The power switch of a small drone sits deep inside, upside down on its circuit board, and a finger has to work it from outside the belly. Heights are from the belly's inner face. The switch's lever, 2 mm along its travel and 1.5 across, points down, with its tip at 8.4 and the switch's body at 12.4. It travels 2 mm and takes about 2 N. Below it the belly, 1.1 thick, has a slot 7.2 long and 4.4 wide, centred on the travel. This piece joins finger and lever. It should keep grass and dirt out of the slot in both positions, and not be knocked on or off in the bag. The board is fitted after it, from above. Output is 100,000 a year.

The finger pushes about 10 mm below the lever's tip, which would tilt a loose cap. Nearly the whole lever therefore goes into a pocket, whose lower part is 0.04 smaller each way and grips it, and a flange lies 0.1 above the belly to steady the cap.

That flange is 12 × 7 × 1 mm. With the cap at either end of its travel it still covers the slot by at least 1.3, which keeps dirt out. It also traps the cap between belly and switch, so no fastener is needed.

The knob is 4.4 long and 3.8 wide, and stands only 1 proud, so little can catch it. In the slot it has 0.4 left beyond each end of the travel: the switch clicks against its own stop first, and the belly takes a harder push.

It is moulded in ABS and parted on the flange. The pocket has a lead-in, because the lever enters it blind when the board goes down. Cap and lever are first pushed to the same end, but the loose cap can still lie 0.4 off along the slot, and 0.3 across it. A slope of 4° alone would catch a lever that is only 0.08 off. Above it the pocket's mouth therefore widens to 2.9 × 3.4, with sides that slope in at 45°; it catches 0.7 each way, and leaves a rim of 0.45.

The model, in CadQuery:

```python
"""Switch cap, knob down. The belly's inner face lies at z = FLOOR, which is 33.1; the travel runs along y."""

import math
import cadquery as cq

WALL = 1.1
THIN = 1.0
DRAFT = 0.75
PRESS = 0.04
BELLY = 32
FLOOR = BELLY + WALL
BOARD_Z = 49
KNOB = (3.8, 4.4)
KNOB_FLANGE = (7, 12)
KNOB_PROUD = 1
SLIDE_SWITCH_H = 3.5  # body height, along the lever
SLIDE_SWITCH_LEVER = 4  # how far the lever stands out
SLIDE_SWITCH_LEVER_X = 2  # lever size along the travel
SLIDE_SWITCH_LEVER_Y = 1.5  # lever size across


def lean(height, draft=DRAFT):
    return abs(height) * math.tan(math.radians(draft))


def slab(x, y, root, tip, draft=DRAFT):
    """A drafted extrusion that has the given outline at its tip, and grows toward its root."""
    grow = 2 * lean(tip - root, draft)
    return (
        cq.Workplane("XY", origin=(0, 0, root))
        .rect(x + grow, y + grow)
        .workplane(offset=tip - root)
        .rect(x, y)
        .loft(ruled=True)
    )


top, flange = BOARD_Z - SLIDE_SWITCH_H - 0.2, FLOOR + 0.1
fork = (SLIDE_SWITCH_LEVER_Y - PRESS, SLIDE_SWITCH_LEVER_X - PRESS)

cap = (
    slab(*KNOB_FLANGE, flange, flange + THIN, 0)
    .union(slab(*KNOB, flange, BELLY - KNOB_PROUD, 0))
    .union(slab(*KNOB, flange + THIN, top))
    .cut(slab(fork[0] - 0.2, fork[1] - 0.2, top, FLOOR, 0.55))
    .cut(slab(*fork, top, top - SLIDE_SWITCH_LEVER, 0))  # grips the lever
    .cut(slab(*fork, top, top - SLIDE_SWITCH_LEVER + 2.5, 4))  # lead-in
    .cut(slab(*fork, top, top - 0.72, 45))  # wide mouth, which catches a lever that is 0.7 off
)

result = cap
```
